- Job: carry a one-way clutch on a flat lever. A tape feeder has two such places, one for each of the wheels that pull off cover film.
- Clutch: 6 × 10 × 15 mm drawn cup. Its rollers run and lock directly on this part. It sits in a plastic wheel and must not slide off.
- Levers: 1.5 mm stainless with a 5 mm reamed hole. The joint must be permanent and pass 83 N·mm (4.3 N film pull × 19.2 mm).
- One of the two also swings on a fixed 3.95 mm axle, with 18.1 mm between the casting and the axle's head. Counted from the lever's clutch side, the casting is 2 mm away on one side and the axle's head 16.1 mm on the other.
- The wheels press together with about 11 N, 7.6 mm from the lever.
- Five strokes a second, one million cycles between inspections, some paper dust.
- Yearly need: 6,000.

Clutch rollers wedge against their race, so the race must be hard, while the end that is rolled into the lever must stay soft. Case-hardening steel 16MnCr5 allows both in one piece. It is turned and reamed, then only the race is hardened to 60 HRC and ground.

- **Race:** 6 mm across and 15.2 mm long, which leaves the 15 mm clutch 0.2 mm of play. The wall is 1 mm, and a 0.3 mm case leaves most of it tough.
- **Flange:** 9 × 0.8 mm. It holds the clutch on and stays inside the clutch's 10 mm outside.
- **Spigot:** 5.03 mm, pressed into the lever's 5 mm hole. The step to the race seats on the lever and keeps the sleeve square. The wall here is only 0.5 mm, thin enough to roll over into a 6.4 mm rim, 0.4 mm high.
- **Bore:** 4 mm, running on the 3.95 mm axle. The whole sleeve is 17.9 mm long in 18.1 mm of room.

Whether the rolled joint holds 83 N·mm for a million cycles is to be tested.

The model, in CadQuery:

```python
"""Clutch sleeve. Inner race of a one-way clutch, rolled into its lever"""

import cadquery as cq

STRIP = 1.5
GRIP = 0.03
CLUTCH_LENGTH = 15
RACE_D = 6

result = (
    cq.Workplane("XY", origin=(0, 0, -STRIP - 0.4))
    .circle(6.4 / 2)
    .extrude(0.4)
    .faces(">Z")
    .workplane()
    .circle((5 + GRIP) / 2)
    .extrude(STRIP)
    .faces(">Z")
    .workplane()
    .circle(RACE_D / 2)
    .extrude(CLUTCH_LENGTH + 0.2)
    .faces(">Z")
    .workplane()
    .circle(9 / 2)
    .extrude(0.8)
    .faces(">Z")
    .edges()
    .chamfer(0.3)
    .faces(">Z")
    .workplane()
    .hole(4)
)
```
